This part closes the back of an 86 mm stepper's stator and carries the rear bearing, 35 × 11 mm, from 1 to 12 mm behind the stack, with a 32 mm wave washer that needs 1.5 mm of height and presses the bearing forward with 45 N; the stator's bore is 50.16 mm, the rotor's air gap 0.08 mm, and the rotor may move back no more than 0.4 mm. Its shaft, 15 mm thick in the bearing and 10 mm behind it, runs on through this part to the encoder's code disc. Four M4 screws arrive through the stack at 25 and 38.5 mm from the centre lines, a winding board with its pegs fills the space up to 11.6 mm, and 17 mm behind the stack begins an encoder cover, held by four M3 screws at the mirrored spots, with a circuit board standing 3 mm off that plane on M2.5 screws at (22, 18) and (−22, −18). Four leads rise at 36 mm radius on the +x side, where a cable block sits 42.3 mm from the axis on two M3 screws, 31 mm apart and 7.5 mm behind the stack; yearly need is 3,000.

Like any bearing carrier around a 0.08 mm gap, the cap must centre on the stator's bore. A 50.14 mm ring, 1.5 mm high, does that, and the bearing seat is turned in the same setting, within 0.012 mm of it.

The seat ends in a step. A 32.2 mm recess holds the wave washer, and the shoulder around it stands 0.4 mm behind the bearing. A knock on the shaft therefore stops there, before the spring is flattened.

The body is die-cast A380, because so many features come with the casting: the 80 mm hollow for the winding board, the cored boss, two posts for the circuit board and a raised lip that locates the cover. The M4 holes run right through, and the M3 threads are 9 mm deep.

On the +x side a flat is milled for the cable block, and a notch 19 mm wide and 4.5 mm deep lays the lead holes bare, so the leads can be soldered after the motor is closed.

CAD program (CadQuery, mm):

```python
"""Rear cap."""

import math
import cadquery as cq

SEAM = 0.3  # broken edge where two housings meet
LEAD_IN = 0.5
QUARTERS = (0, 90, 180, 270)
FRAME = 86
CAP_L = 17
STACK_L = 64
REAR_CAP_FROM = CAP_L + STACK_L
NOTCH, NOTCH_ROOT, NOTCH_EDGE = 30, 5.5, 3
TIE_SPOT = (-25, 38.5)
COVER_SPOT = (25, 38.5)
OUTSIDE_DRAFT, INSIDE_DRAFT, STOCK, CAST_BLEND = 1.2, 3, 0.5, 0.8
CAP_ROOM_D = 80
CAP_FLOOR = 3.5
MOTOR_BEARING = (15, 35, 11)
CAP_SPIGOT_L, CAP_SPIGOT_PLAY = 1.5, 0.02  # a full ring, which bears on all 48 teeth of the stator
BOSS_POCKETS, BOSS_POCKET_RADIUS, BOSS_POCKET_W, BOSS_POCKET_DEPTH, BOSS_POCKET_ARC = 8, 21.5, 3.6, 10, 29
SHAFT_HOLE_D = 17
WAVE_GAP = 1.5
WAVE_RECESS_D, ROTOR_FLOAT = 32.2, 0.4  # a shoulder round the washer stops the rotor while the code disc is still 0.4 clear
LOBE_POCKET_W, CORE_DRAFT, COVER_THREAD = 5, 1, 9
LIP_W, LIP_H, LIP_PLAY = 2.5, 2, 0.3
ROTOR_D = 50
AIR_GAP = 0.08  # between the ground rotor and the honed bore: 8 Nm at 6 A
STATOR_BORE = ROTOR_D + 2 * AIR_GAP
POST_SPOTS, POST_D, POST_H = ((22, 18), (-22, -18)), 7, 3
BLOCK_W, BLOCK_SEAT = 40, 42.3
BLOCK_SCREWS = (88.5, 109.5)
BLOCK_SCREW_OFFSET = 15.5
BLOCK_TAP = 8
SEAT_MARGIN = 1.5
CAP_NOTCH_FROM, CAP_NOTCH_OFFSET, CAP_NOTCH_W, CAP_NOTCH_DEPTH = 31.5, 2, 19, 4.5
LEAD_NOTCH_CORNER = 3.5


def polar(radius, angle):
    return radius * math.cos(math.radians(angle)), radius * math.sin(math.radians(angle))


def turned_by(point, angle):
    c, s = polar(1, angle)
    return point[0] * c - point[1] * s, point[0] * s + point[1] * c


def pinwheel(spot):
    return [turned_by(spot, a) for a in QUARTERS]


def lean(height, angle):
    return height * math.tan(math.radians(angle))


def broken(contour):
    """(diameter, z) corners of a turned contour; a third number chamfers that corner."""
    corners = []
    for k, (d, z, *chamfer) in enumerate(contour):
        if not chamfer:
            corners.append((d, z))
            continue
        for other in (contour[k - 1], contour[(k + 1) % len(contour)]):
            way = cq.Vector((other[0] - d) / 2, other[1] - z).normalized() * chamfer[0]
            corners.append((d + 2 * way.x, z + way.y))
    return corners


def turned(*contour):
    """A round piece, revolved about z from its half section."""
    points = [(d / 2, z) for d, z in broken(contour)]
    return cq.Workplane("XZ").polyline(points).close().revolve(360, (0, 0), (0, 1))


def frame_outline(inset=0):
    """The motor's square with its four notched corners."""
    half, notch = FRAME / 2 - inset, NOTCH - inset
    side = ((half, -notch), (half, notch), (notch, notch))
    points = [cq.Vector(*turned_by(p, a)) for a in QUARTERS for p in side]
    face = cq.Face.makeFromWires(cq.Wire.makePolygon(points, close=True))
    face = face.fillet2D(NOTCH_ROOT + inset, [v for v in face.Vertices() if max(abs(v.X), abs(v.Y)) < notch + 0.1])
    face = face.fillet2D(NOTCH_EDGE - inset, [v for v in face.Vertices() if max(abs(v.X), abs(v.Y)) > half - 0.01])
    return face.outerWire()


def frame_taper(start, end):
    """The outline drafted from full size at start."""
    outlines = [
        frame_outline().moved(cq.Location((0, 0, start))),
        frame_outline(lean(abs(end - start), OUTSIDE_DRAFT)).moved(cq.Location((0, 0, end))),
    ]
    return cq.Workplane(obj=cq.Solid.makeLoft(outlines, True))


def cap_room(mouth, floor):
    """The hollow of an end cap, drafted from its mouth to its floor."""
    return turned((0, mouth), (CAP_ROOM_D, mouth), (CAP_ROOM_D - 2 * lean(abs(floor - mouth), INSIDE_DRAFT), floor, CAST_BLEND), (0, floor))


def bearing_boss(floor, top):
    """An end cap's boss, which reaches into the stator's bore. Pockets core it out to a seat wall and a spigot ring, tied by ribs."""
    way, outside = math.copysign(1, top - floor), STATOR_BORE + 2 * STOCK
    root = outside + 2 * lean(abs(top - floor), OUTSIDE_DRAFT)
    arc = cq.Wire.assembleEdges(
        [cq.Edge.makeCircle(BOSS_POCKET_RADIUS, cq.Vector(0, 0, 0), cq.Vector(0, 0, 1), 0, BOSS_POCKET_ARC)]
    )
    slots = []
    for depth, blend in ((0, 0), (BOSS_POCKET_DEPTH - LEAD_IN, 0), (BOSS_POCKET_DEPTH, LEAD_IN)):
        slot = arc.offset2D(BOSS_POCKET_W / 2 - lean(depth, INSIDE_DRAFT) - blend)[0]
        slots.append(slot.moved(cq.Location((0, 0, top - way * depth))))
    pocket = cq.Solid.makeLoft(slots, True)
    boss = turned((0, floor), (root + 2 * CAST_BLEND, floor), (root, floor + way * CAST_BLEND), (outside, top), (0, top))
    for k in range(BOSS_POCKETS):
        boss = boss.cut(cq.Workplane(obj=pocket.rotate((0, 0, 0), (0, 0, 1), k * 360 / BOSS_POCKETS)))
    return boss


def lobe_pockets(spot, mouth, floor):
    """Cores out the four corner lobes that carry no long screw."""
    reach, angle = math.hypot(*spot), math.degrees(math.atan2(spot[1], spot[0]))
    return (
        cq.Workplane("XY", origin=(0, 0, mouth))
        .polarArray(reach - LOBE_POCKET_W, angle, 360, 4)
        .slot2D(3 * LOBE_POCKET_W, LOBE_POCKET_W)
        .extrude(floor - mouth, taper=2 * CORE_DRAFT)
    )


CAP_SPIGOT_D = STATOR_BORE - CAP_SPIGOT_PLAY
OVER_CORNERS = math.ceil(FRAME * math.sqrt(2))
ROTOR_STOP = CAP_L - CAP_FLOOR - WAVE_GAP + ROTOR_FLOAT


def rear_cap_casting():
    floor, top, lip = CAP_L - CAP_FLOOR, -CAP_SPIGOT_L - STOCK, CAP_ROOM_D - LIP_PLAY
    slope = 2 * lean(LIP_H, 2 * INSIDE_DRAFT)
    ring = turned((lip, CAP_L), (lip - slope, CAP_L + LIP_H), (lip - 2 * LIP_W + slope, CAP_L + LIP_H), (lip - 2 * LIP_W, CAP_L))
    posts = (
        cq.Workplane("XY", origin=(0, 0, CAP_L))
        .pushPoints(POST_SPOTS)
        .circle(POST_D / 2)
        .extrude(POST_H, taper=2 * INSIDE_DRAFT)
    )
    return (
        frame_taper(-STOCK, CAP_L)
        .cut(cap_room(-STOCK, floor))
        .cut(lobe_pockets(COVER_SPOT, -STOCK, CAP_L - COVER_THREAD))
        .union(bearing_boss(floor, top))
        .union(ring)
        .union(posts)
    )


REAR_CAP_SEAT = [(MOTOR_BEARING[1], -CAP_SPIGOT_L, LEAD_IN), (MOTOR_BEARING[1], ROTOR_STOP), (WAVE_RECESS_D, ROTOR_STOP),
                 (WAVE_RECESS_D, CAP_L - CAP_FLOOR), (SHAFT_HOLE_D, CAP_L - CAP_FLOOR)]


def block_seat(height, screws):
    """What is milled for the cable block: its seat and two M3 holes."""
    side = cq.Workplane("YZ", origin=(BLOCK_SEAT, 0, 0))
    seat = side.rect(BLOCK_W + 2 * SEAT_MARGIN, 2 * height).extrude(2)
    holes = (
        cq.Workplane("YZ", origin=(BLOCK_SEAT, 0, 0))
        .pushPoints([(-BLOCK_SCREW_OFFSET, screws), (BLOCK_SCREW_OFFSET, screws)])
        .circle(3 / 2)
        .extrude(-BLOCK_TAP)
    )
    return seat.union(holes)


end = CAP_L + POST_H + 1
lead_notch = (
    cq.Workplane("XY")
    .box(FRAME / 2, CAP_NOTCH_W, CAP_NOTCH_DEPTH + LIP_H, centered=(False, True, False))
    .edges("|Z")
    .fillet(LEAD_NOTCH_CORNER)
    .translate((CAP_NOTCH_FROM, CAP_NOTCH_OFFSET, CAP_L - CAP_NOTCH_DEPTH))
)

result = (
    rear_cap_casting()
    .intersect(turned((OVER_CORNERS, end), (OVER_CORNERS, 0), (CAP_SPIGOT_D, 0), (CAP_SPIGOT_D, -CAP_SPIGOT_L, SEAM), *REAR_CAP_SEAT, (SHAFT_HOLE_D, end)))
    .copyWorkplane(cq.Workplane("XY", origin=(0, 0, CAP_L)))
    .pushPoints(pinwheel(TIE_SPOT))
    .hole(4)
    .copyWorkplane(cq.Workplane("XY", origin=(0, 0, CAP_L)))
    .pushPoints(pinwheel(COVER_SPOT))
    .hole(3, COVER_THREAD)
    .copyWorkplane(cq.Workplane("XY", origin=(0, 0, CAP_L + POST_H)))
    .pushPoints(POST_SPOTS)
    .hole(2.5, POST_H + CAP_FLOOR)
    .cut(block_seat(end, BLOCK_SCREWS[0] - REAR_CAP_FROM))
    .cut(lead_notch)
)
```
